- Job: the front support on which an 11 kg hand-held spot welder stands on a bench. A keel further back carries the rest.
- Datum: the front one of three M6 screws, on the gun's middle plane. The other two are 26 mm behind it and 8 mm to each side.
- The screws come from below, pass through this part and the head's floor, and hold a live holder inside. Each has an insulating bush with an 8 mm neck and a flange 15.5 mm across and 1.5 mm thick. Under the flange lie a 14 mm washer (1.6 mm) and a head 3.3 mm high.
- The head's underside is 9.8 mm above the bench at the middle and rises 1 degree to each side. From 35 mm behind the datum it steps down to 6.5 mm.
- Loads: knocks on the bench, and 2.3 kN from each rear screw, pressing this part against the head.
- No metal contact with screws or washers.
- 3,000 a year, visible, in a dusty workshop.

The screw stacks are 6.4 mm tall and the head is only 9.8 mm above the bench, so plate and ground clearance share 3.4 mm. I make the plate 3 mm thick and recess it by 1.5 mm between the rails, where the bush flanges sit. The screw heads then end 1.9 mm above the bench.

Each flange presses on a ring between 15.5 mm and the hole of about 9.2 mm: 2,300 N / 122 mm² = 19 MPa, which die-cast A380 bears easily. The hole clears the bush's neck all round.

Two rails, 38 mm apart and 61 mm long, touch the bench. Five short ribs stiffen each from outside. Behind the plate the rails drop to 6 mm, to pass under the head's step with 0.5 mm to spare.

The plate's top follows the head's 1 degree slope, so it seats without machining. Rails and ribs have 3 degrees of draft and leave a plain two-part die. The foot is painted grey.

The part in FreeCAD (millimetres):

```python
"""Foot. Two ribbed rails under a plate, whose top follows the slope of the head's underside.

x runs rearward from the plate's front edge, 11 mm ahead of the front screw; z = 0 is the bench.
SOLE_SCREWS and FOOT_X count from the gun's own origin, 128 mm ahead of that screw.
"""

from math import radians, tan

import FreeCAD as App
import Part
from FreeCAD import Vector

DRAFT = 1
SOLE_SCREWS = [(128, 0), (154, -8), (154, 8)]
BASE_Z = 6.5
CHIN_Z = 9.8
BUSH_HOLE_D = 9
FOOT_X, FOOT_L, FOOT_PLATE_L, FOOT_PLATE_Z, RAIL_Y, FOOT_RIBS = 117, 62, 45, 6.8, 19, 14
FOOT_STEP = [(FOOT_PLATE_L + 0.5, FOOT_PLATE_Z), (FOOT_PLATE_L + 3, BASE_Z - 0.5)]
FOOT_RECESS = 1.5


def outline(x0, x1, y0, y1, z, radius):
    """The wire of a rounded rectangle at height z."""
    centres = [
        (x1 - radius, y1 - radius),
        (x0 + radius, y1 - radius),
        (x0 + radius, y0 + radius),
        (x1 - radius, y0 + radius),
    ]
    arcs = [
        Part.makeCircle(radius, Vector(x, y, z), Vector(0, 0, 1), 90 * i, 90 * i + 90)
        for i, (x, y) in enumerate(centres)
    ]
    edges = []
    for arc, following in zip(arcs, arcs[1:] + arcs[:1]):
        start = arc.valueAt(arc.LastParameter)
        end = following.valueAt(following.FirstParameter)
        edges += [arc, Part.makeLine(start, end)]
    return Part.Wire(edges)


def oblong(x0, x1, y0, y1, z, radius, length, taper):
    """A rounded oblong drawn up from z, narrowing by taper."""
    inset = length * tan(radians(taper))
    bottom = outline(x0, x1, y0, y1, z, radius)
    top = outline(x0 + inset, x1 - inset, y0 + inset, y1 - inset, z + length, radius - inset)
    return Part.makeLoft([bottom, top], True, True)


def foot_recess():
    """Room for the flanges of the screws' insulating bushes."""
    return oblong(2.3, FOOT_PLATE_L + 0.4, 2.2 - RAIL_Y, RAIL_Y - 2.2, FOOT_PLATE_Z, 2, FOOT_RECESS, 5)


half = RAIL_Y + 5.5
foot = oblong(0, FOOT_PLATE_L, -half, half, FOOT_PLATE_Z, 2, 4, 3)
for s in (-1, 1):
    foot = foot.fuse(oblong(1, FOOT_L, s * RAIL_Y - 1.5, s * RAIL_Y + 1.5, 0, 1, FOOT_PLATE_Z, -3))
    for k in range(5):
        x = 1.5 + k * FOOT_RIBS
        y = s * (RAIL_Y + 2.5)
        foot = foot.fuse(oblong(x, x + 2, y - 2.5, y + 2.5, 0, 0.8, FOOT_PLATE_Z, -3))
foot = foot.removeSplitter()

chin_side_z = CHIN_Z + 30 * tan(radians(DRAFT))
chin_points = [(0, CHIN_Z), (30, chin_side_z), (30, 20), (-30, 20), (-30, chin_side_z), (0, CHIN_Z)]
chin = Part.Face(Part.makePolygon([Vector(0, y, z) for y, z in chin_points])).extrude(Vector(FOOT_L, 0, 0))

step_points = [*FOOT_STEP, (70, FOOT_STEP[-1][1]), (70, FOOT_PLATE_Z), FOOT_STEP[0]]
step = Part.Face(Part.makePolygon([Vector(x, -30, z) for x, z in step_points])).extrude(Vector(0, 60, 0))

foot = foot.cut(chin).cut(step).cut(foot_recess())
for x, y in SOLE_SCREWS:
    bush_hole = Part.makeCone(BUSH_HOLE_D / 2, BUSH_HOLE_D / 2 + 0.3, 4, Vector(x - FOOT_X, y, FOOT_PLATE_Z))
    foot = foot.cut(bush_hole)

result = foot.removeSplitter()
Part.show(result)
```
